Design the cover for a service opening in the left wall of an oven cabinet. It is taken off only when a heater or its insulation is changed. The opening is 720 wide and 1040 high with 5 mm corners, in flat sheet 1.2 thick. Measured from the opening's centre, the wall has ten 3.3 mm pilot holes for 4.2 mm sheet screws: at x ±369 with z ±176 and ±529, and at x 0 with z ±529. Two stiffeners, 680 long and 40 wide, will be fixed across the inside at z ±200. The air behind is at about 50 °C. The cover carries nothing but a hand's push, must be earthed through its screws, and should be light enough for one person. One goes on each of 150 ovens a year.

A flat sheet that laps the opening is enough, because the stiffeners keep it from bowing. I use 1 mm DC01, laser cut to 756 × 1076, which weighs 6.4 kg.

The lap is 18 mm all round. That puts each screw 9 mm from the opening and 9 mm from the cover's own edge. The ten holes are 5 mm for 4.2 mm screws, so there is 0.4 mm of play all round to find the pilots. No two neighbouring screws are more than 369 apart.

The corners have a 5 mm radius, as the opening has. The edges are brushed, since they lie open on the outside wall and are handled in service. The sheet is powder coated white but masked under the screws, where bare metal makes the earth contact.

CAD program (CadQuery, mm):

```python
"""Left hatch, drawn lying flat from the opening's centre: y is the brief's z, and z = 0 is the face on the wall."""

import math
import cadquery as cq

COVER_T = 1
CLEAR = {4: 4.5, 4.2: 5, 5: 5.5, 6: 6.6, 8: 9}
LAP, LAP_PITCH = 18, 370  # a hatch overlaps its opening; its screws stand no further apart than this
LEFT_OPENING = (720, 1040)


def lap_screws(opening):
    """Evenly spaced spots round an opening, in the middle of its hatch's lap."""
    w, h = (side + LAP for side in opening)
    across, up = (math.ceil(side / LAP_PITCH) for side in (w, h))
    return [(round(w * (i / across - 0.5)), round(h * (k / up - 0.5))) for i in range(across + 1) for k in range(up + 1) if i in (0, across) or k in (0, up)]


LEFT_LAP = lap_screws(LEFT_OPENING)

hatch = (
    cq.Workplane("XY")
    .rect(LEFT_OPENING[0] + 2 * LAP, LEFT_OPENING[1] + 2 * LAP)
    .extrude(COVER_T)
    .edges("|Z")
    .fillet(5)
    .faces(">Z")
    .workplane(origin=(0, 0, COVER_T))
    .pushPoints(LEFT_LAP)
    .hole(CLEAR[4.2])
)

result = hatch
```
